- The finger hold on the sliding lens cover of a pocket camera.
- It sits in a flat-bottomed pocket in the cover: 10.2 mm along the slide, 26 mm across it, corner radius 4 mm. The pocket is 1 mm deep at the cover's crown.
- The cover opens toward +x with an estimated 2 to 3 N and closes toward −x with up to about 4 N, because closing also folds a flash.
- It must not catch in a pocket: at most 3 mm above the cover.
- Skin, sun cream and splashes.
- 200,000 a year, in a darker colour than the painted cover.

Closing takes more force than opening, so the ridge is not symmetrical. Its flank toward +x, which the finger pulls on to close, rises 2.7 mm over 2.3 mm. The other flank takes 6.2 mm for the same height and lets the thumb roll on.

The base is 0.1 mm smaller than the pocket on each side and is bonded in. Of the 2.7 mm, 1 mm lies in the pocket and about 1.7 mm stands out. The ridge also shortens toward its crest, from 25.8 to 11.8 mm, so its ends slope and do not snag.

It is moulded in dark ABS. A separate piece gets its colour from the plastic, and the cover needs no masking for a second paint. Every section shrinks toward the top, so the mould opens without slides.

CAD program (CadQuery, mm):

```python
"""Cover grip."""

import cadquery as cq

HEIGHT = 66
MID = HEIGHT / 2
GRIP_ROWS = [(0, 6.6, 16.8, 20, 4), (0.6, 7, 16.7, 20.3, 3.8), (1.4, 8.8, 16.2, 21.5, 3), (2.4, 11.6, 15.2, 24, 1.5), (2.7, 12.8, 14.5, 27, 0.6)]


def outline(x0, x1, y0, y1, z, r):
    """A rounded rectangle at height z."""
    wire = cq.Wire.makePolygon([(x0, y0, z), (x1, y0, z), (x1, y1, z), (x0, y1, z)], close=True)
    return wire.fillet2D(r, wire.Vertices())


grip = cq.Solid.makeLoft([outline(x0 + 0.1, x1 - 0.1, y + 0.1 - MID, MID - y - 0.1, z, r - 0.1) for z, x0, x1, y, r in GRIP_ROWS])

result = cq.Workplane(obj=grip)
```
